A pair of angular contact bearings carries the thrust of a small lead screw, up to 120 N either way. I need the part that keeps their outer rings in the housing.

Datum is the housing's open face. The bore is threaded M16 x 1 for 5 mm from there, and the bearings' face lies exactly 5 mm in. The outer ring is 13 mm outside, and its side face runs from 10.4 to 12.6 mm. Inside that, a nut 8.1 mm across its corners turns with the screw and stands 3.2 mm proud of the bearings. A turning coupling starts 1 mm outside the housing's face. The part goes in and is tightened from the open side, past a 3 mm shaft end on the axis, and is then secured with thread locker. Dry indoor use, 900 a year.

Only the outer rings may be touched, so the ring ends in a plain nose 12.8 mm outside and 11 mm inside. It meets their side face from 11 to 12.6 mm, so at 120 N it presses on them with 120 / 29.7 = 4.0 MPa. The 11 mm bore runs right through and leaves almost 1.5 mm round the turning nut.

The ring is 5 mm long, so it finishes level with the housing and stays clear of the coupling. Its thread is 3.6 mm long and the nose 1.4 mm. The nose therefore meets the bearings while the thread still has 1.4 mm to go, and the ring can never jam at the end of the thread.

A slot 2 mm wide and 1 mm deep crosses the outer face for a pin spanner, which can be hollow to pass the shaft. Free-cutting brass suits a fine thread in aluminium or steel and is turned complete from bar, with only the slot milled.

The model, in CadQuery:

```python
"""Retaining ring."""

import cadquery as cq

EDGE = 0.6  # chamfer that leads the thread in
BEARING = 13
BEARING_X = 30
BEARING_SHOULDER = 11
RING = 16
RING_X = 25
RING_NOSE = 1.4
RING_SLOT = 2
RING_SLOT_DEEP = 1
RING_LONG = BEARING_X - RING_X
RING_TIP = BEARING - 0.2

ring = (
    cq.Workplane("XY")
    .circle(RING / 2)
    .extrude(RING_LONG - RING_NOSE)
    .faces(">Z")
    .edges()
    .chamfer(EDGE)
    .union(cq.Workplane("XY").circle(RING_TIP / 2).extrude(RING_LONG))
    .faces(">Z")
    .workplane(origin=(0, 0, 0))
    .hole(BEARING_SHOULDER)
    .cut(cq.Workplane("XY").box(2 * RING, RING_SLOT, 2 * RING_SLOT_DEEP))  # for the pin spanner
)

result = ring
```
